- Bearing for a folding row of saucer tines, at the rear of a dishwasher rack's floor.
- Measured from the axis of a 3.5 mm floor rib, straight below the row's turning wire:
  - turning wire: 3 mm, 7.5 mm up, square to the rib
  - cross wire: 3.5 mm, 28 mm to the rear and 3.2 mm down, parallel to the turning wire and under the rib
- Every wire carries 0.3 mm of coat.
- Dishes press down with 15 N and push fore and aft with 12 N.
- The row turns through 86° and must pull out for cleaning, leaving the bearing in place.
- Must drain; alkaline water at 75 °C.
- Two per rack, 400,000 a year.

The cross wire is the anchor against sliding and tipping, and it is 28 mm away, so the part becomes a 38 mm strip along the top of the rib. Acetal, injection moulded in a two-part mould, springs well enough for its snaps and stands the water.

There is room between the two crossing wires, so the jaws for the rib sit there, 10.5 mm behind the turning wire, under a stiff arch. At the far end four legs hook under the cross wire. Both grips narrow to 2.1 mm for a coated wire of 4.1 mm. The turning wire, 3.6 mm with its coat, has an easier 2.6 mm throat, so the row comes out first.

The dishes' push goes into two stiff cradles beside the snap jaws: 6 N × 1.9 mm on 1.9 mm³ makes 6 MPa. The back is 1.8 mm thick and narrows to 6.1 mm between arch and legs, where a slot of 6.5 by 2.4 mm lets water out.

CAD program (CadQuery, mm):

```python
"""Long clip."""

from math import radians, sqrt, tan
import cadquery as cq

THIN = 3.0
RIB = 3.5
COAT = 0.3  # fused polyamide, 0.25 to 0.4 thick; the mouldings leave room for it
SEAT = COAT + 0.05  # room a side on bare wire where a moulding rests on it
SPRUNG = COAT / 2  # the same where a sprung jaw presses on the coat
RUN = COAT + 0.2  # the same where a wire turns, or slips between stiff faces
SPINE_BARB = 0.5
RIB_BARB = 1
DRAFT = 0.7
SINK = 0.28  # crossed wires sink about 0.5 into each other as they are welded; less is drawn
HIGH = 32.5
SPINE_Z = 40
REACH = 28  # from the spine, which is the turning wire, to the cross rib
CLIP_W, CLIP_WAIST, CLIP_T, CLIP_LEG, CLIP_JAW = 9.4, 6.4, 1.8, 2.2, 1.35
CLIP_Z, CLIP_SPINE_Z = RIB / 2 + SEAT, SPINE_Z - HIGH
ARCH_Z, ARCH_W, GRIP_Y, GRIP_L = (6, 8.5), 8.8, 10.5, 7  # the arch from which the long rib's jaws hang, and their middle and length
ARCH_L = GRIP_L + 2 * (1 + CLIP_T)


def keyhole(d, barbs, depth, way=1):
    """A snap seat for a wire: from its root past the barbs to the lead-in, which opens along `way`."""
    seat, throat = d / 2 + SPRUNG, d / 2 + COAT - barbs
    barb = sqrt((d / 2 + SEAT)**2 - throat**2)
    half = [(seat + depth * tan(radians(DRAFT)), -depth), (seat, barb), (throat, barb), (throat, barb + 0.6), (seat + 0.5, barb + 2.8)]
    return [(u, way * v) for u, v in half + [(-u, v) for u, v in reversed(half)]]


top = CLIP_Z + CLIP_T
edge, grip = CLIP_W / 2, ARCH_W / 2 - 0.2

# legs that hook under the cross rib; and the back
legs = (
    cq.Workplane("XY", origin=(0, REACH, top))
    .pushPoints([(-edge + CLIP_LEG / 2, 0), (edge - CLIP_LEG / 2, 0)])
    .rect(CLIP_LEG, 2 * (CLIP_Z + CLIP_LEG))
    .extrude(-(top + RIB + 3.9), taper=DRAFT)
)
back_l = edge + REACH + CLIP_Z + CLIP_LEG + 1
body = (
    cq.Workplane("XY", origin=(0, -edge, CLIP_Z))
    .box(CLIP_W, back_l, CLIP_T, centered=(True, False, False))
    .union(legs)
)

# for the spine: barbed jaws between two stiff cradles, which take the dishes' push fore and aft
seat, wide = THIN / 2 + RUN, THIN / 2 + SPRUNG + CLIP_JAW + 0.1
spine_jaws = (
    cq.Workplane("XY", origin=(0, 0, top))
    .rect(2 * CLIP_Z, 2 * wide)
    .extrude(CLIP_SPINE_Z + 3.3 - top, taper=DRAFT)
)
cradle = (
    cq.Workplane("YZ", origin=(0, 0, CLIP_SPINE_Z))
    .polyline([(-seat, -THIN / 2 - SEAT), (seat, -THIN / 2 - SEAT), (seat + 0.1, 3), (-seat - 0.1, 3)])
    .close()
    .extrude(CLIP_W, both=True)
)
cradle_x = (edge + CLIP_Z + 1) / 2
cradles = (
    cq.Workplane("XY", origin=(0, 0, top))
    .pushPoints([(-cradle_x, 0), (cradle_x, 0)])
    .rect(edge - CLIP_Z - 1, CLIP_W)
    .extrude(CLIP_SPINE_Z + 1.5 - top, taper=DRAFT)
    .cut(cradle)
)
body = body.union(spine_jaws).union(cradles)

# arch, and the jaws for the long rib that hang from it
arch = (
    cq.Workplane("XY", origin=(0, GRIP_Y, top))
    .rect(ARCH_W, ARCH_L)
    .extrude(ARCH_Z[1] - top, taper=DRAFT)
)
arch_room = (
    cq.Workplane("XY", origin=(0, GRIP_Y, CLIP_Z))
    .rect(2 * CLIP_W, GRIP_L + 2)
    .extrude(ARCH_Z[0] - CLIP_Z)
)
body = body.union(arch).cut(arch_room)

# waist between the arch and the legs
start = GRIP_Y + GRIP_L / 2
end = max(REACH - CLIP_Z - CLIP_LEG - 0.5, start + 8)
waist = (
    cq.Workplane("XY", origin=(0, 0, 10))
    .polyline([(edge + 0.3, start - 0.5), (edge + 0.3, end), (CLIP_WAIST / 2, end - 2), (CLIP_WAIST / 2, start + 3)])
    .close()
    .offset2D(18 * tan(radians(DRAFT)), "intersection")
    .extrude(-18, taper=DRAFT)
)
body = body.cut(waist).cut(waist.mirror("YZ"))

tines = (
    cq.Workplane("XY", origin=(0, GRIP_Y, ARCH_Z[0]))
    .rect(2 * grip, GRIP_L)
    .extrude(-ARCH_Z[0] - 4.4, taper=DRAFT)
)
body = body.union(tines)

# the snap seats for the spine, the long rib and the cross rib, each open through the clip's back
spine_seat = (
    cq.Workplane("YZ", origin=(0, 0, CLIP_SPINE_Z))
    .polyline(keyhole(THIN, SPINE_BARB, CLIP_SPINE_Z - CLIP_Z + 0.5))
    .close()
    .extrude(CLIP_Z, both=True)
)
rib_seat = (
    cq.Workplane("XZ", origin=(0, GRIP_Y, 0))
    .polyline(keyhole(RIB, RIB_BARB, ARCH_Z[1] + 0.5, -1))
    .close()
    .extrude(GRIP_L / 2, both=True)
)
body = body.cut(spine_seat).cut(rib_seat)
for side in (-1, 1):
    cross_seat = (
        cq.Workplane("YZ", origin=(side * (edge - CLIP_LEG), REACH, SINK - RIB))
        .polyline(keyhole(RIB, RIB_BARB, 14, -1))
        .close()
        .extrude(side * 5)
    )
    body = body.cut(cross_seat)

# drain slot
drain = (
    cq.Workplane("XY", origin=(0, (REACH + GRIP_Y + ARCH_L / 2 - 2.5) / 2, top))
    .slot2D(6.5, 2.4, 90)
    .extrude(-15)
)

result = body.cut(drain)
```
